- Covers the 280 mm mouth of a centrifuge bowl. Datum: rotor axis, top of the bowl's flat shoulder z = 0, front +y. The shoulder is flat out to 174 mm radius.
- Hinge: an 8 mm rod along x at y = -158, z = 8.5, in a bowl lug 107 mm wide and 17 mm high. Caps close the rod 118.6 mm apart.
- It opens 95 to 115 degrees and stays open by its weight, stopping on the shoulder. Someone may then push the handle with 25 N, 376 mm from the hinge.
- Front: a steel leg 96 mm wide lies on it from y = 147.5, leaning back 3 degrees, with M4 screws at x = ±20 and ±36, z = 10. A second leg outside it stands on the shoulder and carries the shut lid.
- The rotor draws air in on the axis and drives it out at the edge.
- Knocks, 70% ethanol, 2 to 40 °C.
- 1,000 a year.

A wide, shallow cover with hinge ears and a flat front is one moulding. Polycarbonate takes knocks, and 1,000 a year carries the tool.

The wall is 4.5 mm throughout and the skirt leans 3 degrees, which releases it from the mould and matches the steel leg. The top is slightly domed, so spills run away from the port. The plastic enters at the centre, where the 18 mm air port is then drilled, so no sprue mark remains. The rim ends 1 mm above the shoulder and lets the air out.

At the rear the side walls run on as ears, 118 mm over all, astride the lug. Past vertical, at 99 degrees, the rear edge lands on the shoulder only 13.5 mm from the hinge. A 25 N push becomes 25 × 376 / 13.5 = 700 N there. Each ear's 3.4 mm behind the hole sees 350 / (2 × 3.4 × 4.5) = 11 MPa in shear, with higher peaks at the hole. Two ribs carry this load forward into the top.

The model, in FreeCAD:

```python
"""Lid."""

import FreeCAD as App
import Part
from FreeCAD import Vector
from math import atan2, cos, degrees, radians, sin, sqrt, tan

X = Vector(1, 0, 0)
Y = Vector(0, 1, 0)
Z = Vector(0, 0, 1)
CLEAR = {2: 2.4, 3: 3.4, 4: 4.5, 5: 5.8, 6: 6.6}  # clearance holes, by thread

BOWL_R = 203
HINGE_Y = -158
HINGE_H = 8.5
LID_R, LID_H, LID_WALL, LID_EDGE, LID_DRAFT, CROWN_R, PORT_D = 157.5, 28, 4.5, 9, 3, 2800, 18
LID_FLAT, EARS_W, EAR_R, EAR_HOLE, EAR_LEAN = 147.5, 118, 7.5, 8.2, 5
LID_GAP = HINGE_H - EAR_R  # the rotor's air leaves under the rim, which draws the lid down
LID_SCREW_X, LID_SCREW_H, RIB_T, RIB_L, RIB_SLOPE = (-36, -20, 20, 36), 10, 3, 115, 12
LID_FRONT = Vector(0, cos(radians(LID_DRAFT)), sin(radians(LID_DRAFT)))  # normal of the front face


def ear_back(height):
    """From the hinge back to the lid's rear face, at a height over the shoulder."""
    return EAR_R / cos(radians(EAR_LEAN)) - (height - HINGE_H) * tan(radians(EAR_LEAN))


LID_SCREWS = [
    Vector(x, LID_FLAT - LID_SCREW_H * sin(radians(LID_DRAFT)), LID_SCREW_H * cos(radians(LID_DRAFT)))
    for x in LID_SCREW_X
]


def arc(x, y, z, radius, start, end):
    """A level arc about (x, y, z), from one angle to another."""
    angles = [radians(a) for a in (start, (start + end) / 2, end)]
    return Part.Arc(*[Vector(x + radius * cos(a), y + radius * sin(a), z) for a in angles])


def lid_plan(z, inset):
    """The lid's drafted outline at a height."""
    out = -z * tan(radians(LID_DRAFT)) - inset

    # centres of the corner arcs, the same at every height
    rear_x, rear_y = EARS_W / 2 - 16, 16 - LID_R - 30
    neck_x = EARS_W / 2 + 6
    neck_y = -sqrt((LID_R + 6)**2 - neck_x**2)
    front_y = LID_FLAT - 30
    front_x = sqrt((LID_R - 30)**2 - front_y**2)
    neck = degrees(atan2(neck_y, neck_x))
    front = degrees(atan2(front_y, front_x))

    arcs = [
        arc(rear_x, rear_y, z, 16 + out, -90, 0),
        arc(neck_x, neck_y, z, 6 - out, 180, 180 + neck),
        arc(0, 0, z, LID_R + out, neck, front),
        arc(front_x, front_y, z, 30 + out, front, 90),
        arc(-front_x, front_y, z, 30 + out, 90, 180 - front),
        arc(0, 0, z, LID_R + out, 180 - front, 180 - neck),
        arc(-neck_x, neck_y, z, 6 - out, -neck, 0),
        arc(-rear_x, rear_y, z, 16 + out, 180, 270),
    ]
    edges = []
    for i, curve in enumerate(arcs):
        edges.append(curve.toShape())
        if i in (0, 3, 6, 7):  # straight sides, front and rear
            following = arcs[(i + 1) % len(arcs)]
            edges.append(Part.LineSegment(curve.EndPoint, following.StartPoint).toShape())
    return Part.Wire(edges)


def lid_body(inset=0, below=0):
    """The lid's outside, running on past the hinge, or with an inset its inside."""
    body = Part.makeLoft([lid_plan(-below, inset), lid_plan(LID_H + 1, inset)], True, True)
    # the sphere's poles lie along x and its seam runs underneath, clear of the lid
    crown = Part.makeSphere(CROWN_R)
    crown.Placement = App.Placement(Vector(0, 0, LID_H - CROWN_R - inset), App.Rotation(Y, 90))
    body = body.common(crown)
    top = [f for f in body.Faces if isinstance(f.Surface, Part.Sphere)][0]
    return body.makeFillet(LID_EDGE - inset, top.Edges)


def lid_limit():
    """All that lies above the lid's rim and ahead of its rear edge."""
    lean = radians(EAR_LEAN)
    bottom = Vector(-BOWL_R, HINGE_Y, LID_GAP)
    middle = Vector(-BOWL_R, HINGE_Y - EAR_R, HINGE_H)
    back = Vector(-BOWL_R, HINGE_Y - EAR_R * cos(lean), HINGE_H + EAR_R * sin(lean))
    high = Vector(-BOWL_R, HINGE_Y - ear_back(2 * LID_H), 2 * LID_H)
    ahead = Part.makePolygon([
        back,
        high,
        Vector(-BOWL_R, BOWL_R, 2 * LID_H),
        Vector(-BOWL_R, BOWL_R, LID_GAP),
        bottom,
    ])
    profile = Part.Wire([Part.Arc(bottom, middle, back).toShape()] + ahead.Edges)
    return Part.Face(profile).extrude(X * (2 * BOWL_R))


def lid_room():
    """The lid's inside, less two ribs that lead the ears' load into the top"""
    slope = App.Placement(Vector(0, -LID_FLAT, LID_GAP), App.Rotation(X, RIB_SLOPE))
    ribs = []
    for x in (-(EARS_W - LID_WALL) / 2, (EARS_W - LID_WALL) / 2):
        sections = []
        for z in (0, LID_H):
            grow = z * tan(radians(1))
            left, right = x - RIB_T / 2 - grow, x + RIB_T / 2 + grow
            sections.append(Part.makePolygon([
                Vector(left, -grow, z),
                Vector(right, -grow, z),
                Vector(right, RIB_L + grow, z),
                Vector(left, RIB_L + grow, z),
                Vector(left, -grow, z),
            ]))
        ribs.append(Part.makeLoft(sections, True, True).transformed(slope.toMatrix()))
    return lid_body(LID_WALL, 1).cut(ribs)


lid = lid_body().cut(lid_room()).common(lid_limit())
holes = [
    Part.makeCylinder(EAR_HOLE / 2, 2 * BOWL_R, Vector(-BOWL_R, HINGE_Y, HINGE_H), X),
    Part.makeCylinder(PORT_D / 2, 2 * LID_H, Vector(0, 0, 0), Z),
]
for screw in LID_SCREWS:
    holes.append(Part.makeCylinder(CLEAR[4] / 2, 2 * LID_WALL, screw, -LID_FRONT))

result = lid.cut(holes).removeSplitter()
Part.show(result)
```
